We need the axle sleeve on which a honing guide's roller turns. Half a turn of the sleeve with its shaft must lower the roller by 2.1 mm.

Positions along the shaft, from the roller's middle at rest:

- Roller: 10 mm bore, ends at ±25.75. Recesses 12.4 mm across, 4.2 mm deep at the negative end and 2 mm at the positive. Keep it on the sleeve with 0.3 mm of float; a DIN 7993 A10 snap ring, 0.8 mm wire, is at hand.
- Shaft: 4.96 mm diameter, with a flat 0.5 mm deep and 3.2 mm long at +27.3 for an M3 × 4 set screw.
- Frame lugs: inner faces at ±31. Shaft and sleeve shift 2.8 mm towards the negative one.
- Spring: 6.9 mm outside, 4.5 mm solid, between the negative lug and the sleeve; it needs about 8.3 mm at rest.

The roller carries 80 N, wet and gritty. Quantity: 6,000 a year.

Half a turn moves the roller by twice the offset, so the 5 mm bore lies 1.05 mm off centre. With a 9.96 mm outside this leaves 1.4 mm of wall on the thin side and about 1 mm under the snap ring's groove. The set screw goes through the thick side, which gives it 3.5 mm of thread.

The sleeve is 55.5 mm long. It stands 4.5 mm out of the roller at the screw's end, so a key can reach the screw. At the other end a flange, 11.8 × 3.5 mm, sits inside the roller's recess.

From the flange's face to the lug is only 5.8 mm, or 3.0 mm after the shift, less than the solid spring. A cup 2.5 mm deep, in line with the bore, makes that 8.3 and 5.5 mm.

Brass C360 doesn't gall in a stainless roller. The sleeve is turned, then bored in offset jaws, and nickel plated where it shows.

CAD program (FreeCAD, mm):

```python
"""Eccentric. The roller's axle. Its bore and the spring's seat lie THROW off centre; the set screw goes through the thick side. z = 0 is the flange's outer face, which lies at -25.2 from the roller's middle."""

import FreeCAD as App
import Part
from FreeCAD import Vector

ROLLER_L = 51.5
ROLLER_BORE = 10
FLANGE_RECESS, RING_RECESS = 4.2, 2
THROW, SLEEVE_L, FLANGE_D, FLANGE_L = 1.05, 55.5, 11.8, 3.5
CUP_D, CUP_DEEP = 7.2, 2.5  # the spring's seat in the flange
RING_WIRE = 0.8
SHAFT_D = 5
RUN = 0.04
END_FLOAT = 0.3
SLEEVE_Y = -ROLLER_L / 2 + FLANGE_RECESS - FLANGE_L - END_FLOAT / 2
RING_AT = ROLLER_L / 2 - RING_RECESS + (RING_WIRE + END_FLOAT) / 2 - SLEEVE_Y
SLEEVE_SCREW_AT = SLEEVE_L - 3

r = (ROLLER_BORE - RUN) / 2
flange = Part.makeCylinder(FLANGE_D / 2, FLANGE_L)
sleeve = Part.makeCylinder(r, SLEEVE_L - FLANGE_L, Vector(0, 0, FLANGE_L))
top_edges = [e for e in sleeve.Edges if e.BoundBox.ZMin > SLEEVE_L - 0.1]
sleeve = sleeve.makeChamfer(0.4, top_edges)
sleeve = flange.fuse(sleeve).removeSplitter()

ring_groove = Part.makeTorus(ROLLER_BORE / 2 + 0.1, 0.5, Vector(0, 0, RING_AT))
bore = Part.makeCylinder(SHAFT_D / 2, SLEEVE_L, Vector(-THROW, 0, 0))
cup = Part.makeCylinder(CUP_D / 2, CUP_DEEP, Vector(-THROW, 0, 0))
screw_hole = Part.makeCylinder(1.5, 2 * r, Vector(-THROW, 0, SLEEVE_SCREW_AT), Vector(1, 0, 0))

result = sleeve.cut(ring_groove).cut(bore).cut(cup).cut(screw_hole)
Part.show(result)
```
